If the steering control fails, something solid must end the swing of a truck's drive unit just past 90° to each side. The unit turns about a vertical axis under a fixed plate whose underside is 335 mm above the floor. A lug on the unit, 30 mm wide with flat flanks, reaches out to 194 mm from the axis, between heights of 237 and 276 mm. Just above it turns a gear of 165 mm tip radius, between 276 and 296 mm.

The steering motor can press the lug on with 460 N·m. One stop serves each side, which makes 400 a year. Floor dirt and splashes reach the place.

A round peg meets the lug's flank in the same way wherever it is turned, so it needs no alignment when welded. It is sawn from 30 mm S235 bar, welded to the plate's underside and painted with it.

The peg stands 186 mm from the axis. Its inner side is then at 171 mm, 6 mm clear of the gear. Set 102° from the lug's straight-ahead position, it touches at about 93°.

It is 88 mm long and ends at 247 mm, so 29 mm of it faces the lug. The motor's 460 N·m acts there at 184 mm, which is 2.5 kN. That force is 73.5 mm below the plate and bends the peg with 184 N·m, or 69 MPa. A 20 mm bar would reach 234 MPa, past its yield of 225 MPa.

The part in FreeCAD (millimetres):

```python
"""Steering stop, about its own axis; z = 0 is the plate's underside, from which it hangs down."""

import FreeCAD as App
import Part
from FreeCAD import Vector

PLATE_Z = 335
SPUR_Z = 237
STOP_D = 30
DOWN = Vector(0, 0, -1)


def make_steering_stop():
    return Part.makeCylinder(STOP_D / 2, PLATE_Z - SPUR_Z - 10, Vector(0, 0, 0), DOWN)


result = make_steering_stop()
Part.show(result)
```
